This plate closes the front end of a steel pallet that carries heavy units between stations. Sizes are from the pallet's centreline (x, right as seen from the front) and the floor (z).

The frame behind it is 720 mm wide, from z 320 to 460, and is welded up from 4 mm folded beams. A bar, 40 x 10 mm in section and lying flat, runs behind the lower edge from x -187 to 187, z 320 to 330.

Two rubber buffers mount on the front with M8 screws at x ±238 and ±298, z 383. A data tag mounts with M4 screws at x 156, z 350 and 416. The tag must come off from the front.

A stop on the vehicle can strike the plate through a 30 mm cushion at x 80, z 331, with up to 9 kN. No paint is allowed near the load. Sixty a year are needed.

The plate joins the ends of the beams, carries the buffers and tag, and spreads a blow from the vehicle's stop. It covers the whole frame end, 720 x 140 mm, so every beam can be welded to it. Its corners are rounded to 9 mm.

The material is 304 stainless, which stays unpainted. At 4 mm it matches the beams, which makes the welds even. Alone it would dent under 9 kN, but the cushion lands across the bar behind the lower edge, and the bar carries the force to the beams.

The blank is laser-cut and stays flat. Four 9 mm holes let the buffers' M8 screws through to nuts behind. The tag's two holes are tapped M4 in the plate itself, so it comes off without reaching inside. Eight further round openings, from 8.5 to 38.5 mm, are cut in the same pass. Nothing in the brief calls for them, but all lie clear of the stop's cushion. An 8.5 mm one at x 83, z 340 would lie wholly under it, where its edge could cut the cushion in a blow, so the plate is left solid there. The plate's lower edge crosses the cushion too, 11 mm below its centre. The front edge is therefore ground to a 1 mm radius after cutting, all round the outline.

CAD program (build123d, mm):

```python
"""Face plate, seen from the front: y is the height above the floor (z in the brief), and the back face lies at z = 0."""

from functools import cache
from build123d import *

PALLET_W = 720
PALLET_LOW = 320
PALLET_TOP = 460
PALLET_T = 4
EDGE_R = 1  # the stop's cushion meets the lower front edge
BUMP_X = 268
BUMP_Z = 383
BUMP_PITCH = 60
TAG_X = 156
TAG_PITCH = 66
FACE_HOLES = [(-103, 384, 38), (32, 385, 14), (75, 385, 20), (-14, 340, 12), (-106, 334, 8), (-28, 431, 8), (337, 339, 9), (-337, 339, 9)]  # all clear of the stop's cushion, 30 across at x 80, z 331
CLEAR = {3: 3.4, 4: 4.5, 5: 5.5, 6: 6.6, 8: 9, 10: 11, 12: 13.5}
SIDES = (1, -1)


def holes(points, d):
    with BuildSketch() as sketch:
        with Locations(*points):
            Circle(d / 2)
    return sketch.sketch


BUMP_SCREWS = [(s * BUMP_X + t * BUMP_PITCH / 2, BUMP_Z) for s in SIDES for t in SIDES]
TAG_SCREWS = [(TAG_X, BUMP_Z + s * TAG_PITCH / 2) for s in SIDES]


def end_plate():
    with BuildSketch() as sketch:
        with Locations((0, (PALLET_LOW + PALLET_TOP) / 2)):
            RectangleRounded(PALLET_W, PALLET_TOP - PALLET_LOW, 9)
    return sketch.sketch


@cache
def make_face_plate():
    with BuildPart() as part:
        with BuildSketch():
            add(end_plate())
            for x, z, d in FACE_HOLES:
                add(holes([(x, z)], d + 0.5), mode=Mode.SUBTRACT)
            add(holes(BUMP_SCREWS, CLEAR[8]) + holes(TAG_SCREWS, 4), mode=Mode.SUBTRACT)
        extrude(amount=PALLET_T)
        fillet(part.faces().sort_by(Axis.Z)[-1].outer_wire().edges(), EDGE_R)
    return part.part


result = make_face_plate()
```
